- Keeps water out of a mower's battery pocket, which opens downward to the lawn and is closed by a flat hatch.
- Datum: middle of the pocket's mouth.
- Mouth: 104 x 46 mm with 5 mm corners, in a flat face.
- The hatch is 146 x 86 mm. Its screw posts, 9 mm across, hold it 2 mm off that face. They stand at (±65, ±17) and (0, ±36).
- The battery, 98 x 40 mm, passes through the middle when it is changed.
- The hatch comes off a few times in the mower's life; the seal should stay on it.
- Splashes, hose water, grass juice, −10 to 45 °C.
- 100,000 a year.

The posts fix the gap at 2 mm, whatever the screws do. A ring of closed-cell foam 3 mm thick is squeezed by a third there, enough to follow small unevenness in two moulded faces without bowing the hatch as solid rubber would. Open-cell foam would let water soak through at that squeeze.

The ring is flat and of one thickness, so it is die cut from sheet and glued to the hatch.

Its inner edge, 105 x 47 mm, lies 0.5 mm outside the pocket's mouth, so the battery does not catch it. The outer edge is 118 x 60 mm. That makes the sealing band 6.5 mm wide along the sides and 7.1 mm at the corners, and leaves 1.5 mm to the screw posts. All six screws lie outside the seal, and no hole goes through it.

The part in CadQuery (millimetres):

```python
"""Hatch gasket, not squeezed. z = 0 is the face glued to the hatch, 2 mm below the pocket's mouth; z points up."""

import cadquery as cq

BATTERY = (98, 40, 72)
HATCH_GASKET = 3


def oblong(width, length, radius):
    return (
        cq.Workplane("XY")
        .rect(width, length)
        .extrude(HATCH_GASKET)
        .edges("|Z")
        .fillet(radius)
    )


outer = oblong(BATTERY[0] + 20, BATTERY[1] + 20, 10)
inner = oblong(BATTERY[0] + 7, BATTERY[1] + 7, 5)

result = outer.cut(inner)
```
